A soft nose for a 4.8 kg robot car that students drive into walls at 1.26 m/s. That is 3.8 J, taken again and again, indoors.

Datum: the middle of the chassis deck's front edge, on its top face. The bumper lies on the deck and is held at two hexagonal pillars, 5 mm across flats and 17.5 mm high. They stand 8.5 mm behind the edge and 31.5 mm to each side. A 9 mm washer and a screw close each one.

Keep clear of:
- the servo bracket, 16 mm behind the edge and 41 mm wide
- the deck posts, centred 20.5 mm behind the edge, 31.5 mm to each side
- the front tyres, which reach to 6 mm behind the edge when steered, 78 mm from the middle

Stay within the car's width of 191 mm and at most 45 mm ahead of the edge. The camera above, tilted fully down, reaches 18 mm ahead of the edge and must not meet the wall. We build 2,000 cars a year.

Energy has to go into crush length, so the bumper reaches 36 mm ahead of the deck at its middle and 39 mm at its fullest. The wall has to stop short of the tilted camera, which leaves 39 - 18 = 21 mm. If 20 mm of that gives way, the mean force is 3.8 / 0.020 = 190 N, and the foam must be firm enough to stop the car in that length.

The part is foam, moulded in a shut tool. At 2,000 a year the tool pays its way, and its pins and blades form every hole, window and slit in the same shot.

It is 18 mm thick on 17.5 mm pillars. The washers squeeze it by 0.5 mm and then stop on the pillars, so the screws tighten on metal. The pillar holes are 5.5 mm, a little under the hexagon's corners, and grip it.

Wings spread to 163 mm, and their rear edges stay about 15 mm ahead of the steered tyres. A triangular window in each wing lets it fold more easily. The tyres' outer edges remain uncovered.

The model, in build123d:

```python
"""Bumper. X forward, Y left, Z up from the deck's top face; the middle of the deck's front edge is at X = 191.5, Y = 0."""

from build123d import *

BUMPER_T, BUMPER_SCREW = 18, (183, 31.5)
BUMPER_OUTLINE = [(180.5, 24, 4), (177, 27, 4), (177, 41, 4), (198, 41, 4), (200.5, 81.5, 4), (215.5, 81.5, 4), (230.5, 44, 30), (230.5, 14, 12), (227.5, 6, 12)]
BUMPER_WINDOW = [(202.5, 19, 2), (217, 19, 2), (209.5, 57, 2)]
BUMPER_HOLES, BUMPER_MIDDLE_HOLE, BUMPER_SLIT, BUMPER_SPACER_HOLE = (210, 63.5, 4.5), (200.5, 0, 3.5), (190, 18, 14, 2.5, 90), 5.5
SIDES = (1, -1)  # left, right


def pairs(points):
    """Each row on the left and on the right."""
    return [(x, s * y, *rest) for x, y, *rest in points for s in SIDES]


def rounded(corners):
    """A polygon of (x, y, radius) corners."""
    with BuildSketch(mode=Mode.PRIVATE) as outline:
        with BuildLine():
            Polyline([c[:2] for c in corners], close=True)
        make_face()
        for x, y, radius in corners:
            fillet(outline.vertices().sort_by_distance((x, y, 0))[0], radius)
    face = outline.face()
    return face if face.normal_at().Z > 0 else -face


def symmetric(left_half):
    return rounded(left_half + [(x, -y, r) for x, y, r in reversed(left_half)])


def openings(holes=(), slots=()):
    """Round holes (x, y, d) and slots (x, y, length, width, angle)."""
    with BuildSketch(mode=Mode.PRIVATE) as cut:
        for x, y, d in holes:
            with Locations((x, y)):
                Circle(d / 2)
        for x, y, length, width, angle in slots:
            with Locations((x, y)):
                SlotOverall(length, width, rotation=angle)
    return cut.sketch


def sized(points, d):
    return [(x, y, d) for x, y in points]


SPACERS = pairs([BUMPER_SCREW])

with BuildPart() as bumper:
    with BuildSketch():
        add(symmetric(BUMPER_OUTLINE))
        for s in SIDES:
            add(rounded([(x, s * y, r) for x, y, r in BUMPER_WINDOW]), mode=Mode.SUBTRACT)
        add(openings(pairs([BUMPER_HOLES]) + [BUMPER_MIDDLE_HOLE] + sized(SPACERS, BUMPER_SPACER_HOLE), pairs([BUMPER_SLIT])), mode=Mode.SUBTRACT)
    extrude(amount=BUMPER_T)

result = bumper.part
```
